Lower case of a table-top air pump unit, at most 150 x 130 mm. Zero is the unit's centre at table height; y points to the wearer. Feet are 3 mm high. The lid meets it at 60 mm.

Inside:
- pump in a 33 mm rubber sleeve, axis along y at x -1.5, height 24, sleeve from y 12 to 42
- three valves, 13 mm square and 30 mm long from y -26, at x -26.5, -40.5 and -54.5, height 17.5
- their air distributor, a 6.6 mm tube across at y 24.5, height 17.5
- two-cell battery, 37.2 x 18.6 x 68 mm, at x 42.5

Metal straps, made to suit, hold pump, valves and battery down with 2.9 x 9.5 mm screws. On valves and battery they press through 3 mm foam, squeezed by 1 mm. Through the wearer's side pass an 11 mm air socket (x -33.5, height 17.5) with a latch window on each side, a charging lamp (x -5.3), a 3.5 mm jack (x 14) and a USB-C plug (x 31), the last three just under a board at height 54. The pump needs cooling air. The unit may fall 0.75 m. We need 20,000 a year.

One ABS moulding does the locating, so pump, valves and battery are simply laid in from above. It is 135 x 115 mm with 2.4 mm walls, 1.5° of draft and R 24 corners.

Two ribs cradle the pump's sleeve and squeeze it by 0.5 mm. Two more keep the battery, which lies on the floor, from shifting sideways, two bed the valves, and a rib with a small cradle steadies the distributor while the air socket is pushed into its tube.

Six bosses take the strap screws. They are cored from below, so their thick roots do not sink. The two at the battery's ends stop it lengthwise and are braced by ribs against a fall.

Four hollow posts let the case screws come up from underneath. A 2 mm lip locates the lid, and a notch in it lets the lid fit one way only.

All holes on the wearer's side face the same way, so a single slide forms them. Six slots in the floor let air in.

The model, in FreeCAD:

```python
"""Bottom shell."""

import math
import FreeCAD as App
import Part
from FreeCAD import Vector

GLUE_GAP = 0.1
PLAY = 0.3
CASE_L, CASE_W, CASE_H, CASE_R, CASE_DRAFT, WALL = 135, 115, 67, 24, 1.5, 2.4
UNDER = 3
SEAM = 60
BELLY_R = 9
LIP = 2
FLOOR = UNDER + WALL
LID_KEY = (20, 8)  # a lug in the lid's rebate and its notch in the lip, so that the lid fits one way only: x and width
POSTS = [(x, y) for x in (-50, 50) for y in (-40, 40)]
POST_D, POST_BORE, POST_TOP, BOSS_D, BOSS_CORE = 9.2, 6.2, 54, 6, 2.8
PILOT = 2.3
SCREW_HOLE = 3.4
SCREW_LONG = 9.5
VENTS, VENT_SIZE = [(x, -40) for x in range(-20, 21, 8)], (2, 10)
RIB = 1.4
PUMP_X = -1.5
PUMP_Z = 24
PUMP_FACE = -26
SLEEVE_D = 33
CRADLES = (18, 39)
CLAMP_Y = 33
CLAMP_HOLES = 21.5
CLAMP_EARS = PUMP_Z + 5
SQUEEZE = 0.5  # of the sleeve's wall, in its cradle and under its clamp
PAD_T = 3
PAD_SQUEEZE = 1
LINK_LONG = 17
VALVE_XS = {"pressure": -26.5, "suction": -40.5, "dump": -54.5}
AIR_Z, VALVE_SIDE, VALVE_HEAD, VALVE_COIL, VALVE_RIBS = 17.5, 13, 10, 20, (-12, 0)
VALVE_REAR = PUMP_FACE + VALVE_HEAD + VALVE_COIL
VALVE_TOP = AIR_Z + VALVE_SIDE / 2
VALVE_PLATE_Z = VALVE_TOP + PAD_T - PAD_SQUEEZE
VALVE_SCREWS = [(-33.5, -31), (-33.5, 10)]
RAIL_D = 6.6
RAIL_STUB = 3.5
RAIL_TO = -23
SOCKET_X = -33.5
RAIL_CRADLE = -47.5
RAIL_Y = VALVE_REAR + LINK_LONG + RAIL_STUB
SOCKET_FACE = 57.7
SOCKET_D = 11
FLANGE_D = 14
FLANGE_T = 1.6
LATCH_IN = 9
LATCH_T = 1.8
LATCH_WIDE = 6
HOOK_CATCH = 0.8
WINDOW_FLARE = 1
LATCH_EDGE = LATCH_IN + LATCH_T + 0.2  # of the windows in the wall
CELL_D = 18.6
PACK_X = 42.5
PACK_RIBS = (-20, 20)
PACK_SCREWS = [(37, -37.6), (37, 37.6)]  # their bosses stop the pack endwise
PACK_PLATE_Z = FLOOR + CELL_D + PAD_T - PAD_SQUEEZE
BOARD_Z = 54
LAMP_AT, LAMP_HOLE = (-5.3, 52.3), 2  # the charging lamp, and the hole that it shines through
JACK_X = 14
JACK_SIZE = (6, 12, 5)
JACK_HOLE = 8.4
USB_X, USB_SIZE, USB_HOLE = 31, (8.94, 7.3, 3.2), (13.4, 7.4)  # USB-C socket, and room for its plug's body

ORIGIN, X_AXIS, Y_AXIS, Z_AXIS = Vector(0, 0, 0), Vector(1, 0, 0), Vector(0, 1, 0), Vector(0, 0, 1)


def tan(degrees):
    return math.tan(math.radians(degrees))


def trim(x=(-300, 300), y=(-300, 300), z=(-300, 300)):
    """A box between these limits."""
    return Part.makeBox(x[1] - x[0], y[1] - y[0], z[1] - z[0], Vector(x[0], y[0], z[0]))


def rounded_rectangle(length, width, radius, z=0):
    """A wire around the Z axis, at the height z."""
    x, y = length / 2 - radius, width / 2 - radius
    centres = [(x, y), (-x, y), (-x, -y), (x, -y)]
    arcs = [Part.makeCircle(radius, Vector(cx, cy, z), Z_AXIS, 90 * i, 90 * i + 90) for i, (cx, cy) in enumerate(centres)]
    edges = []
    for arc, following in zip(arcs, arcs[1:] + arcs[:1]):
        edges += [arc, Part.makeLine(arc.Vertexes[-1].Point, following.Vertexes[0].Point)]
    return Part.Wire(edges)


def slot(length, width):
    """A face with round ends, lying along X and centred on the origin."""
    r = width / 2
    x = length / 2 - r
    return Part.Face(Part.Wire([
        Part.LineSegment(Vector(-x, -r, 0), Vector(x, -r, 0)).toShape(),
        Part.Arc(Vector(x, -r, 0), Vector(x + r, 0, 0), Vector(x, r, 0)).toShape(),
        Part.LineSegment(Vector(x, r, 0), Vector(-x, r, 0)).toShape(),
        Part.Arc(Vector(-x, r, 0), Vector(-x - r, 0, 0), Vector(-x, -r, 0)).toShape(),
    ]))


def case_plan(inset, z=SEAM):
    return rounded_rectangle(CASE_L - 2 * inset, CASE_W - 2 * inset, CASE_R - inset, z)


def case_lip(inset):
    return Part.Face(case_plan(inset)).extrude(Vector(0, 0, LIP))


def case_half(inset, end, radius):
    """From the seam down to the height end, drafted and rounded there."""
    half = Part.makeLoft([case_plan(inset + (SEAM - end) * tan(CASE_DRAFT), end), case_plan(inset)], True, True)
    return half.makeFillet(radius, [e for e in half.Edges if abs(e.CenterOfMass.z - end) < 0.01])


def peg(x, y, root, tip, d, draft=0.6):
    """A boss or a cored hole, d across at its tip and drafted toward its root."""
    wide = d / 2 + abs(tip - root) * tan(draft)
    return Part.makeCone(wide, d / 2, abs(tip - root), Vector(x, y, root), Vector(0, 0, tip - root))


def rib(x0, x1, y, top):
    sections = []
    for z in (FLOOR - 1, top):
        inset = (z - FLOOR + 1) * tan(0.6)
        a, b, half = x0 + inset, x1 - inset, RIB / 2 - inset
        corners = [(a, y - half), (b, y - half), (b, y + half), (a, y + half), (a, y - half)]
        sections.append(Part.makePolygon([Vector(px, py, z) for px, py in corners]))
    return Part.makeLoft(sections, True, True)


def pack_outline():
    return slot(2 * CELL_D, CELL_D).rotated(ORIGIN, X_AXIS, 90)


def port_holes():
    """Through the wall on the wearer's side: air socket with its spot face and latch windows, charging lamp, 3.5 mm jack, charging socket."""
    wall, outside = CASE_W / 2 + 30, CASE_W / 2 - (SEAM - AIR_Z) * tan(CASE_DRAFT)
    window, high = LATCH_T + HOOK_CATCH + 2 * PLAY, LATCH_WIDE / 2 + 2 * PLAY
    flare = [(CASE_W / 2 - 2 * WALL, high), (outside - WINDOW_FLARE, high), (outside, high + WINDOW_FLARE), (CASE_W / 2 + 30, high + WINDOW_FLARE)]
    deep = 30 + 2 * WALL
    holes = [
        Part.makeCylinder(r, deep, Vector(x, wall, z), -Y_AXIS)
        for x, z, r in (
            (SOCKET_X, AIR_Z, SOCKET_D / 2 + GLUE_GAP),
            (LAMP_AT[0], BOARD_Z - LAMP_HOLE / 2, LAMP_HOLE / 2),
            (JACK_X, BOARD_Z - JACK_SIZE[2] / 2, JACK_HOLE / 2),
        )
    ]
    usb = Part.Face(rounded_rectangle(*USB_HOLE, 3)).rotated(ORIGIN, X_AXIS, 90)
    holes.append(usb.translated(Vector(USB_X, wall, BOARD_Z - USB_SIZE[2] / 2)).extrude(Vector(0, -deep, 0)))
    outline = [(y, AIR_Z - z) for y, z in flare] + [(y, AIR_Z + z) for y, z in flare[::-1]]
    for side in (-1, 1):
        x = SOCKET_X + side * (LATCH_EDGE - window / 2) - window / 2
        profile = Part.makePolygon([Vector(x, y, z) for y, z in outline + outline[:1]])
        holes.append(Part.Face(profile).extrude(Vector(window, 0, 0)))
    holes.append(Part.makeCylinder(FLANGE_D / 2 + PLAY, wall - SOCKET_FACE + FLANGE_T, Vector(SOCKET_X, wall, AIR_Z), -Y_AXIS))
    return holes


def lid_key(play):
    x, wide = LID_KEY
    return trim((x - wide / 2 - play, x + wide / 2 + play), (-CASE_W, WALL - CASE_W / 2 + play), (SEAM, CASE_H))


CLAMP_SCREWS = [(PUMP_X + side * CLAMP_HOLES, CLAMP_Y) for side in (-1, 1)]
FLOOR_BOSSES = [(*p, CLAMP_EARS) for p in CLAMP_SCREWS] + [(*p, VALVE_PLATE_Z) for p in VALVE_SCREWS] + [(*p, PACK_PLATE_Z) for p in PACK_SCREWS]
BOSS_WEB = 1.5  # between a floor boss's pilot hole and the core that hollows it from below

shell = case_half(0, UNDER, BELLY_R).fuse(case_lip((WALL + PLAY) / 2))
shell = shell.cut([case_half(WALL, FLOOR, BELLY_R - WALL), case_lip(WALL)])
shell = shell.cut(lid_key(PLAY))
shell = shell.cut(port_holes()).removeSplitter()

# Cradles for the pump's sleeve and the battery, and a bed for the valves
sleeve_room = Part.makeCylinder(SLEEVE_D / 2 - SQUEEZE, 100, Vector(PUMP_X, -50, PUMP_Z), Y_AXIS)
shell = shell.fuse([rib(PUMP_X - 15, PUMP_X + 15, y, PUMP_Z - 9).cut(sleeve_room) for y in CRADLES]).removeSplitter()
pack_room = pack_outline().translated(Vector(PACK_X, 50, FLOOR + CELL_D / 2)).extrude(Vector(0, -100, 0))
shell = shell.fuse([rib(PACK_X - CELL_D - 1, PACK_X + CELL_D, y, FLOOR + 5).cut(pack_room) for y in PACK_RIBS]).removeSplitter()
bed, left, right = AIR_Z - VALVE_SIDE / 2, VALVE_XS["dump"] - VALVE_SIDE / 2 - PLAY, VALVE_XS["pressure"] + VALVE_SIDE / 2 + PLAY
mid_wall = case_half(WALL / 2, UNDER + WALL / 2, BELLY_R - WALL / 2)
valve_room = trim(x=(left, right), z=(bed, CASE_H))
shell = shell.fuse([rib(-CASE_L / 2, right + RIB, y, bed + 3).common(mid_wall).cut(valve_room) for y in VALVE_RIBS]).removeSplitter()
rail_room = Part.makeCylinder(RAIL_D / 2 + GLUE_GAP, 100, Vector(-100, RAIL_Y, AIR_Z), X_AXIS)
rail_rib = rib(RAIL_CRADLE, RAIL_TO - 2, RAIL_Y, AIR_Z - RAIL_D / 2 - 2 * GLUE_GAP)
rail_cradle = rib(-5, 5, 0, AIR_Z - 1).rotated(ORIGIN, Z_AXIS, 90).translated(Vector(RAIL_CRADLE, RAIL_Y, 0))
shell = shell.fuse([rail_rib, rail_cradle.cut(rail_room)]).removeSplitter()

# Screw bosses, of which the battery's are braced against a fall, and four hollow posts for the case screws
braces = [rib(0, 10, 0, PACK_PLATE_Z - 6).rotated(ORIGIN, Z_AXIS, math.copysign(90, y)).translated(Vector(x, y, 0)) for x, y in PACK_SCREWS]
shell = shell.fuse(braces).removeSplitter()
shell = shell.fuse([peg(x, y, FLOOR - 1, top, BOSS_D - 0.4) for x, y, top in FLOOR_BOSSES]).removeSplitter()
shell = shell.cut([peg(x, y, top, top - SCREW_LONG, PILOT - 0.15) for x, y, top in FLOOR_BOSSES])
shell = shell.cut([peg(x, y, UNDER - 1, top - SCREW_LONG - BOSS_WEB, BOSS_CORE) for x, y, top in FLOOR_BOSSES])
shell = shell.fuse([peg(x, y, FLOOR - 1, POST_TOP, POST_D) for x, y in POSTS]).removeSplitter()
shell = shell.cut([peg(x, y, UNDER - 1, POST_TOP - WALL, POST_BORE) for x, y in POSTS])
shell = shell.cut([Part.makeCylinder(SCREW_HOLE / 2, WALL, Vector(x, y, POST_TOP - WALL)) for x, y in POSTS])
vent = slot(*VENT_SIZE[::-1]).rotated(ORIGIN, Z_AXIS, 90).extrude(Vector(0, 0, WALL))
shell = shell.cut([vent.translated(Vector(x, y, UNDER)) for x, y in VENTS])

result = shell.removeSplitter()
Part.show(result)
```
